Four of these members join the two end brackets of an underwater vehicle to its cabin and carry clip-on tools, which makes 6,000 a year. Each spans 349 mm between bracket faces and is held at both ends by an M3 screw that reaches in by 8 mm. It must slide through a 6.5 mm eye, 8 mm thick, whose middle lies 194 mm from the aft end, where an M3 stud fixes it lengthwise and in rotation. Tools need M3 fixings along the length. A 1 kg tool shared by two rails, with a jerk of three times its weight, loads one with 15 N at any fixing, in salt water.

The eye asks for one constant diameter, so plain drawn bar of 6.35 mm in aluminium 6061-T6 does the job: sawn to 349 mm, drilled, tapped and anodised.

Each end has an M3 thread 10 mm deep for the 8 mm of screw. Eight M3 cross holes run through the bar. The one at 194 mm takes the stud; the others, mostly 48 mm apart, take tools. All are drilled in one jig so that they are parallel, and the stud then sets the direction of every tool hole.

The holes are the weak sections. The worst is 111 mm from the aft end: 15 N × 83 × 111 / 194 = 712 N mm. Across the hole about 8 mm³ of section modulus is left, so the stress is near 90 MPa, against a yield of about 275 MPa. A tube would save a little mass, but would leave no metal for the threads.

The model, in CadQuery:

```python
"""Rail, along Z. Its aft end is at Z = -178, so a place measured from that end is Z + 178."""

import cadquery as cq

RAIL_D = 6.35
EYE_Z = (12, 20)
RAIL_ENDS, RAIL_THREAD, STUD_Z = (-178, 171), 10, sum(EYE_Z) / 2
RAIL_HOLES = (-147, -115, -67, -19, STUD_Z, 53, 101, 149)  # M3: one for the stud that clocks the rail in its eye, the others for accessories


def tapped(d, pitch, depth):
    """A blind tapped hole below Z = 0, drilled four pitches deeper."""
    core, floor = (d - pitch) / 2, -depth - 4 * pitch
    return (
        cq.Workplane("XZ")
        .polyline([(0, floor - 0.6 * core), (core, floor), (core, -depth), (d / 2, -depth), (d / 2, 0), (0, 0)])
        .close()
        .revolve(360, (0, 0), (0, 1))
    )


end_hole = tapped(3, 0.5, RAIL_THREAD)
cross_holes = (
    cq.Workplane("XZ")
    .pushPoints([(0, z) for z in RAIL_HOLES])
    .circle(1.5)
    .extrude(RAIL_D, both=True)
)

bar = (
    cq.Workplane("XY", origin=(0, 0, RAIL_ENDS[0]))
    .circle(RAIL_D / 2)
    .extrude(RAIL_ENDS[1] - RAIL_ENDS[0])
    .cut(end_hole.mirror("XY").translate((0, 0, RAIL_ENDS[0])))
    .cut(end_hole.translate((0, 0, RAIL_ENDS[1])))
    .cut(cross_holes)
)

result = bar
```
